Three rollers squeeze a silicone tube (3 mm bore, 5 mm outside) against the inside of this cover, which users take off to change the tube.

Datum: shaft axis and the cover's rim plane, levels forward; tube ends leave towards -x.

- Rollers: outer radius 12.35, ends at level 15.9. The gap for the tube must be 1.4 mm at level 8.3. Each roller presses with 14.5 N.
- Tube ends: y = ±8.75, level 8.3; held against a pull.
- Shaft: 2.3 mm, turning, ends at level 18.2.
- Base: centring ring of radius 13.77, 3 mm high. Tongues 0.9 x 6.8 mm and 4 mm high at (-18.5, ±8.75), joined to the ring by 1.2 mm ribs. Pegs 2 mm thick and 4 mm high at (-10.7, ±14.7), to be cleared.
- Base hooks at ±x: 4 mm wide, undersides at level 3.5, reaching in to radius 16.
- Base levers at ±y: to be stopped at radius 16.55, level 3.4.
- Fingers pull the cover off with 12 N.
- Wiped with water or ethanol. Moulds may have three side slides.
- 30,000 a year.

The race decides this piece: 12.35 + 1.4 gives a radius of 13.75 mm at the tube. It has only 0.5° of draft, so the squeeze hardly changes across the tube, and a wall of about 2.2 mm stands behind it. I mould the cover in ABS, with the core forming race and ports.

Each port has a rib with a keyhole. The tube is flattened through a 2.2 mm throat and springs open in a 4.2 mm eye, which grips its 5 mm outside. The ports are open to the rim, so the tube is pressed in and the base's tongues close them.

Four equal steps, 3.4 mm high at radius 16.55, serve both as catches for the hooks and as stops for the levers. The roof is 1.2 mm thick and 0.5 mm clear of the rollers. The shaft is longer than that, so it passes through a 5 mm hole. Two lugs reach 18 mm from the axis for the fingers. They take two slides and the keyholes the third.

CAD program (build123d, mm):

```python
"""Head cover. Its rim lies at z = 2, so z is the brief's level plus 2."""

from math import radians, tan
from build123d import *

DRAFT, FINE_DRAFT, SHUT_OFF = 0.7, 0.5, 3  # of walls; of race, pins and bores; of faces where one half of a mould shuts on the other
SLOPE = tan(radians(DRAFT))
LEAD_H = 1.2
SHAFT_D = 2.3
ROLLER_D = 11.2
TUBE_D = 5
TUBE_BORE = 3
TUBE_Z = 10.3
LEG = 8.75
TUBE_FLAT = TUBE_D - TUBE_BORE
PINCH = 0.8 * TUBE_FLAT
HEAD_PLAY = 0.05
GIVE = 0.2  # about 15 N a roller take up the head's plays and bend the shaft, the race and the latches that hold the head on the pump, so the working gap is 1.6 to 1.75
RACE = SHAFT_D / 2 + ROLLER_D + PINCH - GIVE
ROLLER_Z, ROLLER_L = 2.6, 15.3
HEAD_R = 16
BASE_T = 2
SHOULDER, SHOULDER_EDGE, DOME_R, DOME_EDGE, HEAD_H, ROOF, EYE_D = 16.6, 0.5, 14.2, 2, 19.6, 1.5, 5
CEILING = ROLLER_Z + ROLLER_L + 0.5  # clear of the rollers' hubs, and 1.1 above the gate scars on their rims
PORT_X, PORT_W, SLOT_W = 19.7, 9.5, 5.4
CHEEK = [(-6, 14.7), (-13, 12.5), (-15.2, 10.4), (-15.2, 4)]
BROW_Z = 12.5  # between the ports the wall is flat, and slopes in from here
GRIP_X, GRIP_T, GRIP_D, THROAT = 14.6, 2.4, 4.2, 2.2  # the flattened tube passes the throat of a keyhole in each port, whose eye grips it
TONGUE_X, TONGUE_T, TONGUE_W, TONGUE_Z = 18.5, 0.9, 6.8, 6
LUG_W, LUG_IN, LUG_OUT, LUG_Z, FORK_W, FORK_IN = 6.2, 15.1, 18, 16, 3.8, 16.5
CATCH_IN = 16.6
STEP_R, STEP_W, STEP_Z = CATCH_IN - HEAD_PLAY, 5, 5.4  # four steps on the cover: two for the catches, two stop the levers
PORT_FACE = Plane(Location((-PORT_X, 0, BASE_T), (0, 90 + SHUT_OFF, 0)))
GRIP_FACE = Plane(Location((-GRIP_X, 0, SHOULDER), (0, 90 + DRAFT, 0)))
UP = (Align.CENTER, Align.CENTER, Align.MIN)


def race(z):
    return RACE + (TUBE_Z - z) * tan(radians(FINE_DRAFT))


def drafted(d, height, angle):
    """A round feature that stands on z = 0, and narrows upward by angle."""
    with BuildPart() as cone:
        Cone(d / 2, d / 2 - height * tan(radians(angle)), height, align=UP)
    return cone.part


def prism(points, width):
    """An outline in x and z, centred on y = 0."""
    with BuildPart() as part:
        with BuildSketch(Plane.XZ):
            Polygon(*points, align=None)
        extrude(amount=width / 2, both=True)
    return part.part


def arch(width, start, end):
    """A round-topped section along x, from the cover's rim over the tube."""
    spread = (TUBE_Z - BASE_T) * SLOPE
    with BuildPart() as part:
        with BuildSketch(Plane.YZ.offset(start)):
            with BuildLine():
                top = ThreePointArc((width / 2 - spread, TUBE_Z), (0, TUBE_Z + width / 2 - spread), (spread - width / 2, TUBE_Z))
                Polyline(top @ 1, (-width / 2, BASE_T), (width / 2, BASE_T), top @ 0)
            make_face()
        extrude(amount=end - start)
    return part.part


def keyhole():
    """The way through a port's rib: a funnel above the tongue, the throat and the eye."""
    low, side = TONGUE_Z + 0.4, SLOT_W / 2 - (TONGUE_Z + 0.4 - BASE_T) * SLOPE
    with BuildPart() as part:
        with BuildSketch(Plane.YZ.offset(-GRIP_X)):
            Polygon((0, BASE_T), (SLOT_W / 2, BASE_T), (side, low), (THROAT / 2, low + side - THROAT / 2), (THROAT / 2, TUBE_Z), (0, TUBE_Z), align=None)
            mirror(about=Plane.YZ)
            with Locations((0, TUBE_Z)):
                Circle(GRIP_D / 2)
        extrude(amount=-GRIP_T)
    return part.part


port, legs = arch(PORT_W, -PORT_X, 0), [(0, LEG), (0, -LEG)]
slots = [arch(SLOT_W, -PORT_X, -GRIP_X - GRIP_T), keyhole(), split(arch(SLOT_W, -PORT_X, 0), GRIP_FACE)]
brow = prism([(-PORT_X, BASE_T), (CHEEK[-1][0] - 0.1, BASE_T), (CHEEK[-1][0], BROW_Z), (-DOME_R - 0.2, SHOULDER), (-PORT_X, SHOULDER)], 2 * CHEEK[-1][1])
with BuildPart() as cover:
    with Locations((0, 0, BASE_T)):
        add(drafted(2 * HEAD_R, SHOULDER - BASE_T, DRAFT))
    with BuildSketch(Plane.XY.offset(BASE_T)):
        Polygon(*CHEEK, (0, CHEEK[-1][1]), align=None)
        mirror(about=Plane.XZ)
    extrude(amount=SHOULDER - BASE_T, taper=DRAFT)
    fillet(cover.faces().sort_by(Axis.Z)[-1].edges(), SHOULDER_EDGE)
    add(brow, mode=Mode.SUBTRACT)
    with Locations(*legs):
        add(port)
    split(bisect_by=PORT_FACE)
    with Locations((0, 0, SHOULDER)):
        add(drafted(2 * DOME_R, HEAD_H - SHOULDER, 1))
    fillet(cover.faces().sort_by(Axis.Z)[-1].edges(), DOME_EDGE)
    with BuildSketch(Plane.XY.offset(LUG_Z)):
        with PolarLocations(LUG_IN, 2, 90):
            Rectangle(LUG_OUT - LUG_IN, LUG_W, align=(Align.MIN, Align.CENTER))
        with PolarLocations(FORK_IN, 2, 90):
            Rectangle(LUG_W, FORK_W, align=(Align.MIN, Align.CENTER), mode=Mode.SUBTRACT)
    extrude(amount=HEAD_H - LUG_Z, taper=DRAFT)
    with BuildSketch(Plane.XY.offset(LUG_Z)), PolarLocations(DOME_R + 0.3, 2, 90):  # a web ties each lug to the dome
        Rectangle(2, LUG_W)
    extrude(amount=HEAD_H - DOME_EDGE - LUG_Z, taper=DRAFT)
    with BuildSketch(Plane.XY.offset(BASE_T)), PolarLocations(STEP_R, 4):
        Rectangle(STEP_R - DOME_R, STEP_W, align=(Align.MAX, Align.CENTER))
    extrude(amount=STEP_Z - BASE_T, taper=FINE_DRAFT)
    # race, with a lead-in for the tube, and the room for the rollers' ends
    top, ends = SHOULDER - ROOF, DOME_R - ROOF
    with BuildSketch(Plane.XZ):
        Polygon((0, BASE_T), (race(BASE_T) + 0.5, BASE_T), (race(BASE_T + LEAD_H), BASE_T + LEAD_H), (race(top), top), (ends, top), (ends - 0.05, HEAD_H - ROOF),
                (ends - 0.5, CEILING), (EYE_D / 2, CEILING), (EYE_D / 2, HEAD_H), (0, HEAD_H), align=None)
    revolve(axis=Axis.Z, mode=Mode.SUBTRACT)
    with Locations(*legs):
        add(slots, mode=Mode.SUBTRACT)
    with BuildSketch(Plane.XY.offset(BASE_T)):
        with Locations((-TONGUE_X, LEG), (-TONGUE_X, -LEG)):
            Rectangle(TONGUE_T + 0.2, TONGUE_W + 0.2)
    extrude(amount=TONGUE_Z + 0.2 - BASE_T, taper=DRAFT, mode=Mode.SUBTRACT)

result = cover.part
```
